Two module ports, 14.25 mm apart and 14.0 wide, share one middle wall. The same wall ties the cage's roof to its floor and sets the port height of 8.95. Millimetres: x from the mouth, z from the floor's underside.

- Floor: z = 0 to 0.25. Slots 2.8 x 0.45 at x = 2.6, 8.8 and 28.9, and openings for board pins.
- Roof: z = 9.2 to 9.45. Slots 4 x 0.45 centred at x = 12.1, 20.2, 28.3 and 36.4. Beside each, square 1.3 windows lie 1.4 ahead of centre on the +y side and 0.15 behind it on the -y side. The wall enters from below and may slide 1.25 rearward.
- Rear: a spring plate and a cover, together x = 48.55 to 49.05, to be clamped. Common slot 0.45 wide, 2.5 high, centred at z = 3.6.
- Board face z = -0.25, 2.4 thick. Plated 1.05 holes at x = 12, 19, 33 and 40.
- No rust, no heat in assembly; 500,000 a year.

The pitch leaves 14.25 - 14.0 = 0.25 mm, so the wall is a single flat sheet of that thickness. Bare nickel silver folds tightly and does not rust. A progressive die cuts the outline.

The wall is 8.95 high between its shoulders, which makes it the gauge for both ports.

Four pairs of hooks stand on top, one of each pair to either side. They leave the die bent but open, rise through the roof windows, slide back over solid roof and are struck flat. Three pairs of tabs below and one at the rear stay straight until they have passed their slots. Folding them needs no heat. The rear tab, 2.4 wide, clamps spring and cover together. The folded floor tabs end at z = -0.25, level with the board's face.

Four eye pins, 1.25 across, press into the 1.05 holes, and their tips stop 1.65 below the board's face. The wall also has a round hole of 1.9 mm near the rear.

The part in CadQuery (millimetres):

```python
"""Divider."""

from math import pi
import cadquery as cq

T = 0.25
CORNER_R = 0.15
PORT_H = 8.95
PORT_L = 48.8
HEIGHT = PORT_H + 2 * T
SHELL_L = PORT_L - T
HEM_Z = 0.75  # top of the pins' shoulders, which overlap the wall
PIN_BEAM = 0.4
PIN_SHOULDER = 1.8
DIVIDER_PIN = (1.25, 0, -1.9, 0.15)
DIVIDER_PIN_X = (12, 19, 33, 40)
DIVIDER_HOLE_D, DIVIDER_HOLE_AT = 1.9, (39.6, 4.7)
FOLD_R, TAB_L = 0.2, 1.35  # inside, length before folding
TAB_RISE = 1.5 * T  # from the divider's edge to the middle of a tab that is struck flat
ROOF_SLOT_X = 12.1
ROOF_SLOT_PITCH = 8.1
ROOF_SLOT_COUNT = 4
HOOK_W, HOOKS = 1.1, [(-0.15, 1), (1.4, -1)]  # x from the slot's middle, side
FLOOR_SLOT_X = (2.6, 8.8, 28.9)
FLOOR_TAB_W, FLOOR_TABS = 0.85, [(0.8, 1), (-0.8, -1)]
REAR_SLOT_Z = 3.6
REAR_TAB_W = 2.4
ROOF_SLOTS = [ROOF_SLOT_X + i * ROOF_SLOT_PITCH for i in range(ROOF_SLOT_COUNT)]


def tab(width):
    """Tab that stands along z on the divider's edge, folded flat toward y."""
    middle_r = FOLD_R + T / 2
    deduction = middle_r * (2 - pi / 2)
    reach = TAB_L - TAB_RISE + deduction
    bend_z = TAB_RISE - middle_r
    return (
        cq.Workplane("YZ", origin=(-width / 2, 0, 0))
        .moveTo(-T / 2, 0)
        .lineTo(-T / 2, bend_z)
        .tangentArcPoint((middle_r, TAB_RISE + T / 2), relative=False)
        .lineTo(reach, TAB_RISE + T / 2)
        .lineTo(reach, TAB_RISE - T / 2)
        .lineTo(middle_r, TAB_RISE - T / 2)
        .tangentArcPoint((T / 2, bend_z), relative=False)
        .lineTo(T / 2, 0)
        .close()
        .extrude(width)
        .faces(">Y")
        .edges("|Z")
        .fillet(CORNER_R)
    )


hooks = [cq.Plane((x + u, 0, HEIGHT - T), (side, 0, 0), (0, 0, 1)) for x in ROOF_SLOTS for u, side in HOOKS]
floor_tabs = [cq.Plane((x + u, 0, T), (-side, 0, 0), (0, 0, -1)) for x in FLOOR_SLOT_X for u, side in FLOOR_TABS]
rear_tab = cq.Plane((PORT_L, 0, REAR_SLOT_Z), (0, 0, 1), (1, 0, 0))

# Wall with its pins, and the shank on which the kick-out spring hangs
pin_width, shoulder_z, tip_z, root = DIVIDER_PIN
depth = (shoulder_z - tip_z - root) / 2
shoulders = [(x, (shoulder_z + HEM_Z) / 2) for x in DIVIDER_PIN_X]
eyes = [(x, shoulder_z - depth) for x in DIVIDER_PIN_X]
divider = (
    cq.Workplane("XZ")
    .moveTo(SHELL_L / 2, T + PORT_H / 2)
    .rect(SHELL_L, PORT_H)
    .extrude(T / 2)
    .moveTo(SHELL_L + T / 2, REAR_SLOT_Z)
    .rect(T, REAR_TAB_W)
    .extrude(T / 2)
    .pushPoints(shoulders)
    .rect(PIN_SHOULDER, HEM_Z - shoulder_z)
    .extrude(T / 2)
    .pushPoints(eyes)
    .ellipse(pin_width / 2, depth + root)
    .extrude(T / 2)
    .pushPoints(eyes)
    .ellipse(pin_width / 2 - PIN_BEAM, depth - T)
    .cutThruAll()
    .pushPoints([DIVIDER_HOLE_AT])
    .circle(DIVIDER_HOLE_D / 2)
    .cutThruAll()
    .mirror("XZ", union=True)
)

# Hooks come open and tabs straight; all are struck flat after fitting
for width, places in [(HOOK_W, hooks), (FLOOR_TAB_W, floor_tabs), (REAR_TAB_W, [rear_tab])]:
    folded_tab = tab(width).val()
    for place in places:
        divider = divider.union(cq.Workplane(obj=folded_tab.moved(place.location)))

result = divider
```
